Halfway along its lower edge, each removable rear shell of a simulator cabin is bolted to a fixed plywood horn, and this small piece, bonded into the shell, makes the connection. Take y from the cabin's middle and z from the hall floor. The shell is 6 mm ABS with its inner face near y = 840. The horn is a 12 mm upright board across the cabin, from y = 770 to 0.1 mm short of the shell and up to z = 1400, with holes for two M6 bolts at y = 800, z = 1150 and 1340. Bolts are 40 mm long, and the shell must be adjustable by 1 mm. If other fixings are loose, the two bolts may see 400 N. Left and right together make 12 a year, to UL 94 V-0.

The cleat lives or dies by its bond to the shell, so I make it of the same flame-retardant ABS: both grow alike, and one adhesive suits both sides. It is cut on a router from 12 mm sheet.

It is 290 mm tall, from z = 1100 to 1390, which puts about 50 mm of bonded edge beyond each bolt to resist peeling. The outer edge follows the shell's curve with 0.1 mm for adhesive at the face against the horn. It is cut square and the shell widens toward the nose, so the gap grows to nearly 0.4 mm at the other face, and the adhesive must fill that. The inner edge stops at y = 770, level with the horn, so nothing sticks out into the cabin, and its corners are rounded to 20 mm.

Holes of 8 mm let the M6 bolts shift by 1 mm. Inward, the shell also needs room beside the horn: an outer edge only 0.1 mm short of the shell stops it 0.9 mm too soon. I therefore ask the horn's designer to trim that edge by 1 mm along the shell, which leaves 0.1 + 1 - 1 = 0.1 mm when the shell is set fully inward. The cleat moves with the shell, and its holes suit the trimmed horn. At 400 N the bearing pressure is 400 / (2 × 6 × 12) = 2.8 MPa, which ABS carries easily. Flat sheet without a left or right face serves both sides.

The part in FreeCAD (millimetres):

```python
"""Shell cleat, drawn flat as the left one: x is the brief's y, negative on the left, y is its z, and z runs through the sheet."""

import math
import FreeCAD as App
import Part
from FreeCAD import Vector

Z = Vector(0, 0, 1)

TUBE = (80, 40, 4, 6)  # hollow section: two sides, wall, corner
BULKHEAD_X = 720
RIB_T = 12
BOND = 0.1
RIB_X = BULKHEAD_X + TUBE[1] / 2
HORN_Y = 770
HALF_WIDTH = 850
WIDEST_X, WIDEST_Z, SIDE_RISE_R, SIDE_PLAN_R = 370, 1280, 4500, 16000
WALL = 6
SHELL_HOLE = 8
CLEAT_ZS, CLEAT_BOLTS = (1100, 1390), [(-800, z) for z in (1150, 1340)]


def side_y(x, z, depth=0.0):
    """Half the cabin's width on its side panel, depth under the skin."""
    ring = SIDE_PLAN_R - SIDE_RISE_R + math.sqrt((SIDE_RISE_R - depth) ** 2 - (z - WIDEST_Z) ** 2)
    return math.sqrt(ring**2 - (x - WIDEST_X) ** 2) - SIDE_PLAN_R + HALF_WIDTH


def flange_holes(spots):
    return [Part.makeCylinder(SHELL_HOLE / 2, RIB_T + 0.3, Vector(x, y, 0), Z) for x, y in spots]


CLEAT_HOLES = flange_holes(CLEAT_BOLTS)

bottom, top = CLEAT_ZS
side_points = [Vector(-side_y(RIB_X, z, WALL + BOND), z, 0) for z in range(bottom, top + 1, 29)]
side = Part.BSplineCurve()
side.interpolate(side_points)
straights = Part.makePolygon([
    side_points[-1],
    Vector(-HORN_Y, top, 0),
    Vector(-HORN_Y, bottom, 0),
    side_points[0],
])
outline = Part.Wire([side.toShape()] + straights.Edges)

cleat = Part.Face(outline).extrude(Z * RIB_T)
corners = [
    e for e in cleat.Edges
    if abs(e.CenterOfMass.x + HORN_Y) < 0.01 and abs(e.CenterOfMass.z - RIB_T / 2) < 0.01
]
cleat = cleat.makeFillet(20, corners)
cleat = cleat.cut(CLEAT_HOLES)

result = cleat
Part.show(result)
```
